This is the large pulley of a 3:1 belt reducer; two go into each laser gantry, 600 a year. The motor pulley has 16 teeth of HTD 3M and flanges that guide the 15 mm belt.

Datum is your pulley's toothed end. The belt's middle runs at 8 mm. The pulley sits on a 10 mm shaft: in one place between two spacers of 13 mm diameter, 23 mm apart, in the other on the shaft's free end, where nothing beside it holds it endways. The shaft carries a 3 mm wide, 14 mm long round-ended key, centred at 14 mm, its top 6.2 mm from the axis. Keep pulley and belt within 27 mm radius. On the free end, everything beyond 21 mm turns in a 24 mm window.

Peak torque is 5.2 N m, and it reverses constantly, so there must be no play on the key.

Three times 16 teeth is 48, which gives a 45.1 mm outside diameter. With the belt's 1.3 mm back on it the radius is 23.8 mm, inside the 27 mm allowed.

The toothed part is 16 mm wide for the 15 mm belt and needs no flanges, since the motor pulley guides. A 7 mm hub makes up the 23 mm between spacers. It is 22.5 mm across and so turns free in the 24 mm window.

The hub also takes an M4 set screw, 19.5 mm from the datum, right above the key. It presses the key down and holds the pulley endways, but against turning it has only friction: tightened to 2 N m it presses with about 2.5 kN, which at a friction of 0.15 on key top (6.2 mm) and bore (5 mm) holds 4.2 N m, short of the 5.2 N m peak. So the keyway's width must keep out the play: it is broached to 3 P9, and a key that slides in loosely is changed for a tighter one. From key top to hub surface there are 5 mm, which just hides a 5 mm screw.

At 5.2 N m the key's flank presses the aluminium with about 920 N on 13 mm², or 70 MPa, which 6061-T6 bears. The blank is a slice of toothed stock, so no teeth are cut; the hub is turned, then the bore reamed and broached.

CAD program (CadQuery, mm):

```python
"""Reducer pulley."""

import math
import cadquery as cq

BELT_PITCH = 3
PITCH_OFFSET = 0.38
TOOTH_DEPTH = 1.2
REDUCER_TEETH = 48
SHAFT_D = 10  # ground to k5 where it runs in bearings
KEY_W = 3
KEYWAY_TO = 6.4
TEETH_L = 16
HUB_D = 22.5
HUB_L = 7


def pitch_radius(teeth):
    return teeth * BELT_PITCH / (2 * math.pi)


def tip_radius(teeth):
    return pitch_radius(teeth) - PITCH_OFFSET


def toothed(teeth, length):
    """A length of HTD 3M pulley stock."""
    tip, groove = tip_radius(teeth), 0.95
    grooves = (
        cq.Workplane("XY")
        .polarArray(tip - TOOTH_DEPTH + 2 * groove, 0, 360, teeth)
        .slot2D(4 * groove, 2 * groove)
        .extrude(length)
    )
    return cq.Workplane("XY").circle(tip).extrude(length).cut(grooves)


hub = cq.Workplane("XY").circle(HUB_D / 2).extrude(TEETH_L + HUB_L)
bore = cq.Workplane("XY").circle(SHAFT_D / 2).extrude(TEETH_L + HUB_L)
keyway = (
    cq.Workplane("XY")
    .center(KEYWAY_TO / 2, 0)
    .rect(KEYWAY_TO, KEY_W)
    .extrude(TEETH_L + HUB_L)
)
screw_hole = (
    cq.Workplane("YZ", origin=(0, 0, TEETH_L + HUB_L / 2))
    .circle(4 / 2)
    .extrude(HUB_D)
)

result = (
    toothed(REDUCER_TEETH, TEETH_L)
    .union(hub)
    .cut(bore)
    .edges("%CIRCLE")
    .filter(lambda e: abs(e.radius() - SHAFT_D / 2) < 1e-6)
    .chamfer(0.4)
    .cut(keyway)
    .cut(screw_hole)
)
```
